Three steel pins on a pump rotor's hub are driven by holes in an aluminium fan on the motor shaft. Each hole needs a yielding lining.

- Hole: 14 mm across, 17 mm deep, blind, with a 1.2 mm deep lead-in at its mouth.
- Pin: 8 mm across, reaching 16 mm into the hole.
- The three pins stand on a 43 mm circle and share 2.5 N·m at 2,850 rpm.
- The motor shaft floats endwise. The rotor has only 0.03 mm of clearance at each end face, so the pins must slide and not be gripped.
- The two shafts may lie slightly out of line.
- The lining stays in the fan when the pins are drawn out for service.
- Mineral oil may seep onto it from a shaft seal nearby.
- 4,500 a year.

The lining has to hold tight on its outside and stay loose on its inside. A plain rubber tube can do both, so I cut it from NBR tube, which withstands mineral oil and needs no mould.

The outside is 14.3 mm for a 14 mm hole, so the bush stays behind when the pins leave. Rubber keeps its volume, and the 9 mm bore closes to √(9² - 14.3² + 14²) = 8.5 mm. That leaves 0.5 mm of play on the 8 mm pin. The pin slides with the motor's end float, and small errors of alignment are taken up. An 8 mm bore would close onto the pin and pass thrust to the rotor.

Tube as extruded won't do, for its outside varies by about 0.5 mm either way. At 13.8 mm the bush would be loose in its hole, and at 14.8 mm the bore would close to √(9² - 14.8² + 14²) = 7.6 mm and grip the pin. The order must ask for tube cured on a mandrel and ground outside, 14.3 ± 0.15 mm with a bore of 9.0 to 9.5 mm. The bore then closes to between 8.3 and 9.3 mm, so each bush is tight in the fan and free on its pin.

At 15 mm long, the bush rests on the hole's floor and ends 2 mm below the mouth, clear of the lead-in. The pin covers 14 mm of it. Each pin carries 2.5 / (3 x 0.0215) = 39 N, or 39 / (8 x 14) = 0.35 MPa on the rubber.

The part in CadQuery (millimetres):

```python
"""Coupling bush."""

import cadquery as cq

BUSH_D, BUSH_BORE, BUSH_L, BUSH_GRIP = 14, 9, 15, 0.3  # pressed in, the bore closes to 8.5: the pins slide, and no thrust reaches the rotor

bore = BUSH_BORE
outside = BUSH_D + BUSH_GRIP
height = BUSH_L

result = cq.Workplane("XY").circle(outside / 2).circle(bore / 2).extrude(height)
```
